This beam closes the gap between two cross members in the welded chassis of a street sweeper. The cross members' faces are 370 mm apart. They are 60 mm high, and the beam's top and underside must lie flush with theirs, because a floor rests on top and a 40 mm wide axle saddle is welded underneath.

In the worst of its three places it carries one side of the rear axle, centred 156 mm from one end. That is 2.2 kN standing still; reckon with three times as much over a kerb. It sits low, in water and grit. We need 600 a year.

The load sets the section. At 6.6 kN, 156 mm from one end of a 370 mm span, the bending moment is 6,600 × 156 × 214 / 370 = 595 N m. A 40 × 60 × 3 tube standing on edge has a section modulus of about 8,400 mm³, so it sees some 70 MPa. S235 takes that with a good margin for the welds. The width of 40 also matches the saddle, so the saddle's edges lie over the tube's walls.

It is sawn square to 370 mm and butted between the cross members. Both ends are then welded shut, so a 4 mm hole in the underside, 60 mm from one end, lets hot air out during welding and when the frame is powder-coated, and lets water drain.

CAD program (CadQuery, mm):

```python
"""Short beam, drawn on end: its length runs along z, and its underside faces -y."""

import cadquery as cq

BEAM = (40, 60, 3)
LOW_X = (430, 840)

BEAM_LENGTH = LOW_X[1] - LOW_X[0] - BEAM[0]
VENT = 4


def box_tube(size, length):
    """A tube along z, with a vent underneath."""
    width, height, wall = size
    bore = (
        cq.Workplane("XY")
        .rect(width - 2 * wall, height - 2 * wall)
        .extrude(length)
        .edges("|Z")
        .fillet(wall)
    )
    vent = cq.Workplane("XZ").center(0, 60).circle(VENT / 2).extrude(height)
    return (
        cq.Workplane("XY")
        .rect(width, height)
        .extrude(length)
        .edges("|Z")
        .fillet(2 * wall)
        .cut(bore)
        .cut(vent)
    )


result = box_tube(BEAM, BEAM_LENGTH)
```
